- Turns an 8 mm shaft that aims a magnet; driven by an HTD 5M belt, 9 mm wide.
- Needs 24 teeth, for a ratio of 18:24 from a flanged motor pulley.
- Datum: the side plate's face, with the shaft standing out of it. The teeth may begin 4.5 mm from it, and an encoder begins at 22.5 mm.
- A housing surrounds the belt at 21.5 mm radius up to 18.5 mm from the plate. Beyond that it leaves an 18 mm hole round the shaft.
- Shaft: plain, without a shoulder here, with a 2 × 2 × 10 key that stands out 0.8 mm.
- Torque: 3.7 N m in use, 5 N m at the peak.
- It must not creep along the shaft.
- 80 a year.

With no shoulder on the shaft, the pulley needs its own axial lock. A 16 mm boss, 6 mm long, carries an M3 set screw, clear of the teeth and at a right angle to the key. The boss runs in the housing's 18 mm hole and ends 21.5 mm from the plate, 1 mm before the encoder.

The toothed part is 37 mm across and 11 mm wide, 2 mm more than the belt. The belt's back then runs at 20.2 mm radius, 1.3 mm inside the housing. Flanges are left off, since the motor pulley guides the belt.

The small key settles the material. At 5 N m it presses with 5 / 0.004 = 1,250 N on 8 × 0.8 mm, or 195 MPa, so I use 7075. The blank is turned, the tooth gaps are milled, the keyway is broached and the screw's thread is cut in a jig.

CAD program (FreeCAD, mm):

```python
"""Pitch pulley.

Origin: on the shaft's axis, where the teeth begin, 4.5 mm from the side plate's face; +Z points away from the plate, toward the encoder.
"""

import math
import FreeCAD as App
import Part
from FreeCAD import Vector

B688 = (8, 16, 5, 10.6)
LEAD = 0.3
MAGNET_BELT_W = 9
PITCH_PULLEY_W = MAGNET_BELT_W + 2
BOSS_D = 16
BOSS_L = 6
PITCH_KEY = (2, 10, 1.2, 1)
BELT_PITCH = 5
PITCH_LINE = 0.57
GROOVE_W = 3.2
GROOVE_DEPTH = 2.2
MOTOR_TEETH = 18
AXLE_TEETH = {"Drive": 30, "Magnet": 24}
PULLEY_R = {z: round(z * BELT_PITCH / math.tau - PITCH_LINE, 2) for z in (MOTOR_TEETH, *AXLE_TEETH.values())}


def stepped(start, steps, inside=False, blind=False):
    """Corners (r, z) of a stepped shaft or bore, with a lead-in on every edge that stands out."""
    way, corners = 1 if inside else -1, []
    for k, (d, end) in enumerate(steps):
        proud = [not 0 <= n < len(steps) or (steps[n][0] - d) * way > 2.5 * LEAD for n in (k - 1, k + 1)]
        corners += [(d / 2 + way * LEAD, start), (d / 2, start + LEAD)] if proud[0] else [(d / 2, start)]
        corners += [(d / 2, end - LEAD), (d / 2 + way * LEAD, end)] if proud[1] and not (blind and k == len(steps) - 1) else [(d / 2, end)]
        start = end
    return corners


def half_section(corners):
    """The face between the Z axis and those corners (r, z), to revolve."""
    points = [(0, corners[0][1]), *corners, (0, corners[-1][1])]
    points.append(points[0])
    return Part.Face(Part.makePolygon([Vector(r, 0, z) for r, z in points]))


def toothed(teeth, width):
    """The toothed body of an HTD 5M pulley."""
    r = GROOVE_W / 2
    root = PULLEY_R[teeth] - GROOVE_DEPTH
    outside = root + 2 * GROOVE_W
    a, b = Vector(root + r, r, 0), Vector(root + r, -r, 0)
    c, d = Vector(outside, -r, 0), Vector(outside, r, 0)
    outline = Part.Wire([
        Part.Arc(a, Vector(root, 0, 0), b).toShape(),
        Part.LineSegment(b, c).toShape(),
        Part.LineSegment(c, d).toShape(),
        Part.LineSegment(d, a).toShape(),
    ])
    groove = Part.Face(outline).extrude(Vector(0, 0, width))
    grooves = [groove.rotated(Vector(0, 0, 0), Vector(0, 0, 1), k * 360 / teeth) for k in range(teeth)]
    return Part.makeCylinder(PULLEY_R[teeth], width).cut(grooves)


def keyed_bore(d, key, length):
    bore = half_section(stepped(0, [(d, length)], inside=True)).revolve(Vector(0, 0, 0), Vector(0, 0, 1), 360)
    keyway = Part.makeBox(d / 2 + key[3], key[0], length, Vector(0, -key[0] / 2, 0))
    return bore.fuse(keyway)


def make_pitch_pulley():
    top = PITCH_PULLEY_W + BOSS_L
    boss = Part.makeCylinder(BOSS_D / 2, BOSS_L, Vector(0, 0, PITCH_PULLEY_W))
    boss = boss.makeChamfer(LEAD, [e for e in boss.Edges if abs(e.CenterOfMass.z - top) < 1e-4])
    p = toothed(AXLE_TEETH["Magnet"], PITCH_PULLEY_W).fuse(boss)
    p = p.cut(keyed_bore(B688[0], PITCH_KEY, top))
    p = p.cut(Part.makeCylinder(1.5, BOSS_D, Vector(0, 0, PITCH_PULLEY_W + BOSS_L / 2), Vector(0, -1, 0)))
    return p.removeSplitter()


result = make_pitch_pulley()
Part.show(result)
```
